Along the aisle edge of a pull-out bed leaf, a cushion 80 mm thick has to be kept from sliding off. Datum: the leaf's lower aisle edge, at the middle of its leg frame; x inboard, y along the edge (to the right as seen from the aisle), z up.

- The leaf is 18 thick, and its lower edge is rounded to a radius of 2. The part lies between its underside and the leg frame's top, which lies at z = -2 and reaches from x = -2.5 to 12.5.
- Cleats behind the leg frame, from x = 12.5 to 32.5 and with their tops also at z = -2, take the bolts' threads and clamp the part to the leaf.
- M6 bolts pass through at x = 18.5 (y = -325, -285, -10, 30, 270, 325) and x = 26.5 (y = -305, 10, 305, 345).
- When the leaf is in, a fixed flange at the same height begins at x = 37.5.
- The leaf's edge starts at y = -370. At y = 371 a support arm rises to the leaf.
- People sit against this edge and brush past it.
- A sleeper's 800 N passes down through the part into the leg frame.
- Quantity: 600 a year, two per bench.

A plain angle does both jobs. It is 2 mm aluminium 5052-H32, laser-cut, folded once and powder-coated; the 2 mm fills the space between leaf and leg frame.

The web reaches 34.5 mm inboard. That takes in both rows of bolts and stays 3 mm clear of the fixed flange when the leaf is pushed home. The lip stands 0.5 mm off the leaf's edge and rises 18 mm above its top, enough to catch the lower edge of the cushion while most of the cushion's 80 mm stands above the metal.

At 740 mm long, the rail starts with the leaf's edge and ends 1 mm before the support arm. The lip's two upper corners are cut back by 17 mm, which takes away the points that a leg would catch on. The cuts alone would leave four blunt corners without a radius, and the lip's 2 mm edge would be square where legs rub against it. So these corners get a radius of 5 mm in the laser cutting, and the lip's edges are rounded to 0.5 mm before folding and coating; the rounding runs on through the bend and along the web's ends. Holes of 6.6 mm pass the M6 bolts.

CAD program (CadQuery, mm):

```python
"""Edge rail. Its lip keeps the cushion; its web lies between the leaf and the leg frame.

Drawn in the bench's coordinates: the brief's datum lies at (364.5, 416, 395), and its x runs toward -X.
"""

import cadquery as cq

PLY = 15
THIN = 2
M6_HOLE = 6.6
AISLE_X = 365
UNDER = 395
RAIL_Y, RAIL_L = 416, 740
RAIL_WEB_X = 330
LIP_TOP, LIP_CHAMFER = 431, 17
LIP_R, EDGE_R = 5, 0.5  # legs rub against the lip
FRAME_X = AISLE_X + THIN - PLY
FRAME_FIX_YS = (-315, 0, 315)
CLEAT_BOLTS, OUTRIGGER_BOLTS = [(-10, 6), (10, 14), (30, 6)], [(-45, 6), (-10, 14), (10, 6), (30, 14)]  # along and behind the leg frame
RAIL_BOLTS = [(FRAME_X - x, RAIL_Y + y0 + y) for y0, bolts in zip(FRAME_FIX_YS, (CLEAT_BOLTS, CLEAT_BOLTS, OUTRIGGER_BOLTS)) for y, x in bolts]

# folded sheet, bent at one thickness inside
rail = (
    cq.Workplane("XZ", origin=(0, RAIL_Y + RAIL_L / 2, 0))
    .moveTo(AISLE_X, LIP_TOP)
    .lineTo(AISLE_X, UNDER + THIN)
    .tangentArcPoint((-THIN, -THIN))
    .lineTo(RAIL_WEB_X, UNDER)
    .lineTo(RAIL_WEB_X, UNDER - THIN)
    .lineTo(AISLE_X - THIN, UNDER - THIN)
    .tangentArcPoint((2 * THIN, 2 * THIN))
    .lineTo(AISLE_X + THIN, LIP_TOP)
    .close()
    .extrude(RAIL_L)
)
rail = rail.edges("|X and >Z").chamfer(LIP_CHAMFER)
rail = rail.edges("|X").edges(">Z or >>Z[-2]").fillet(LIP_R)  # the four corners that the cuts leave
rail = rail.edges("|Y and >Z").fillet(EDGE_R)  # runs on round the lip and along the web's ends
rail = (
    rail.copyWorkplane(cq.Workplane("XY", origin=(0, 0, UNDER)))
    .pushPoints(RAIL_BOLTS)
    .hole(M6_HOLE, THIN)
)

result = rail
```
